- Covers the open front end of a slotted aluminium rail on a robot's deck.
- The rail is 40 × 40 mm with an 8 mm slot in each side. Loose nuts in the slots must not slide out at the front.
- The sawn end has raw edges that hands and leads will brush against.
- In the centre of the rail's end is an M8 thread, 16 mm deep.
- No working load, only knocks from doors and walls. Rain.
- It has to come off when someone adds a nut to a slot.
- 120 a year.

A plain plate does the job: 3 mm 6061-T6, laser-cut and anodised. A push-in plastic plug would be cheaper, but a knock could lift it out and let the nuts go.

The plate is 39.6 mm square, 0.2 mm inside the rail on each side. It covers all four slots, yet no edge stands proud if it is screwed on up to 0.2 mm off centre. The screw's hole lets it shift 0.5 mm, and turn, so line it up with the rail's sides by hand while the screw is tightened. The corners have a 3 mm radius, so they don't catch. But the plate leaves the rail's outer sawn edge bare, by 0.2 mm along the sides and more at the corners, where hands and leads would still meet it. So the rail's designer is asked for a 0.3 mm chamfer all round that edge, filed before the cap goes on. Left square, the plate's own edges would be sharp too. They have the same 0.3 mm chamfer, on both faces, made before the plate is anodised, and it fits either way round.

One M8 screw through a 9 mm hole uses the thread that is already there. A 16 mm screw leaves 13 mm in the rail after the plate's 3 mm. To add a nut, one screw comes out.

CAD program (OpenSCAD, mm):

```openscad
// Rail cap.

$fn = 96;
eps = 0.01;

CLEAR_8 = 9;  // ISO 273, medium

RAIL = 40;
RAIL_CAP_T = 3;
RAIL_CAP_CHAMFER = 0.3;  // the rail's outer sawn edge gets as much
RAIL_CAP_SIDE = RAIL - 2 * 0.2;
RAIL_CAP_R = 3;

// A disc with both rims chamfered.
module chamfered_disc(r, h, c) {
    cylinder(r = r - c, h = h);
    translate([0, 0, c])
        cylinder(r = r, h = h - 2 * c);
}

module plate() {
    k = RAIL_CAP_SIDE / 2 - RAIL_CAP_R;
    hull()
        for (x = [-k, k], y = [-k, k])
            translate([x, y, 0])
                chamfered_disc(RAIL_CAP_R, RAIL_CAP_T, RAIL_CAP_CHAMFER);
}

difference() {
    plate();
    translate([0, 0, -eps])
        cylinder(d = CLEAR_8, h = RAIL_CAP_T + 2 * eps);
}
```
